- The upper jaw of a toggle clamp that grips the 1.5 mm steel flange of a car body panel.
- Datum: the centre of its mounting face, z up.
- Above: a holder with a shim pack. One M8 screw comes down at the centre and reaches up to 12 mm into the jaw; 8 mm dowels stand at x = ±15 and reach up to 8 mm in.
- Below: a fixed jaw, 19 × 19 mm, with 2 mm radii on its top edges at x = −18.5 and 0.5, centred at x = −9, with its top 20 mm under the mounting face. Locked and empty, the jaws must stand 0.1 mm apart.
- Load: 1,200 N at each grip, with oily, abrasive sheet.
- Replaced in the line when worn, without fitting work.
- 48 a year.

Wear and a true height matter more than strength: 1,200 N on about 15 × 18 mm of contact is only 4 MPa. The jaw is milled from C45, which takes a hard skin where it is needed. Only the working face is induction hardened, to 52 HRC and 1.5 mm deep. The thread and dowel holes stay soft. The whole jaw is blackened.

The body is 47 × 19 mm, long enough for both dowels. Its nose comes down to 19.9 mm, which leaves the 0.1 mm gap. The nose runs from x = −18.5 to 5.5. Its radii leave a flat from −17.3 to 5.2, which covers the fixed jaw's flat top, −16.5 to −1.5, with some over on the inner side. The flanks slope away, and 2 mm radii keep the two edges across the jaw from marking the sheet. The two edges along it, at y = ±9.5, would mark the sheet too if they were sharp, so they have a 0.5 mm radius, which runs on up the flanks. That leaves 15 × 18 mm of contact, still at 4 MPa. The fixed jaw's top edges at y = ±9.5 need the same 0.5 mm radius, which is asked of its designer.

The M8 hole stops 2.8 mm above the working face, clear of the hard skin, but only because its bottom is flat. An ordinary 118° drill point would go 2.0 mm deeper and leave 0.7 mm, inside the skin. So the 6.8 mm tapping hole is finished with a flat-bottomed drill, 17.1 mm deep. The dowel holes are 0.03 mm over size, so a spare goes straight on.

The model, in build123d:

```python
"""Moving jaw."""

from build123d import *

X = Vector(1, 0, 0)
Z = Vector(0, 0, 1)
THREAD_PITCH = {4: 0.7, 5: 0.8, 6: 1, 8: 1.25, 10: 1.5, 12: 1.5, 16: 1.5}
LEAD_IN = 0.5
SLIP = 0.03  # a pair of dowels is tight in one piece; the other is reamed this much over, so that spares go on without fitting
ROW = 15  # dowel, screw, dowel
BLOCK = 19  # width of both jaws
JAW_GAP = 0.1  # between locked, empty jaws
MOVING_JAW = 20 - JAW_GAP
JAW_NOSE = -9
JAW_LENGTH = 47
JAW_EDGE = 0.5  # radius of the edges along the jaw, which would mark the sheet if they were sharp
PLANES = {"X": Plane.YZ, "Y": Plane.XZ, "Z": Plane.XY}
FROM_BASE = (Align.CENTER, Align.CENTER, Align.MIN)
CUT = Mode.SUBTRACT


def outline(plane, corners):
    with BuildSketch(plane) as sketch:
        Polygon(*[c[:2] for c in corners], align=None)
        for a, b, radius in (c for c in corners if len(c) == 3 and c[2]):
            fillet(sketch.vertices().sort_by_distance((a, b, 0))[0], radius)
    return sketch.sketch


def prism(axis, corners, start, end, mode=Mode.ADD):
    plane = PLANES[axis].offset(-end if axis == "Y" else start)
    extrude(outline(plane, corners), amount=end - start, dir=plane.z_dir, mode=mode)


def drilled(mouths, way, d, depth):
    with Locations(*[Plane(m, z_dir=way) for m in mouths]):
        Cylinder(d / 2, depth, align=FROM_BASE, mode=CUT)


def tapped(mouths, way, size, depth, blind=True):
    drilled(mouths, way, size, depth)
    if blind:
        drilled(mouths, way, round(size - THREAD_PITCH[size] + 0.01, 1), depth + 2.5 * THREAD_PITCH[size])


def reamed(mouths, way, d, depth):
    """A reamed hole with a lead-in chamfer."""
    drilled(mouths, way, d, depth)
    with Locations(*[Plane(m, z_dir=way) for m in mouths]):
        Cone(d / 2 + LEAD_IN, d / 2, LEAD_IN, align=FROM_BASE, mode=CUT)


def either(centre, along, step=ROW):
    return [Vector(centre) + along * (k * step) for k in (-1, 1)]


half, body = JAW_LENGTH / 2, -14
with BuildPart() as jaw:
    prism("Y", [(-half, 0), (-half, body + 4), (JAW_NOSE - BLOCK / 2, -MOVING_JAW, 2), (JAW_NOSE + BLOCK / 2 + 5, -MOVING_JAW, 2), (half, body, 2), (half, 0)], -BLOCK / 2, BLOCK / 2)
    fillet(jaw.edges().group_by(Axis.Z)[0].filter_by(Axis.X), JAW_EDGE)  # runs on up the flanks
    tapped([(0, 0, 0)], -Z, 8, 14)  # finished with a flat-bottomed drill, to stay clear of the hard skin
    reamed(either((0, 0, 0), X), -Z, 8 + SLIP, 9)

result = jaw.part
```
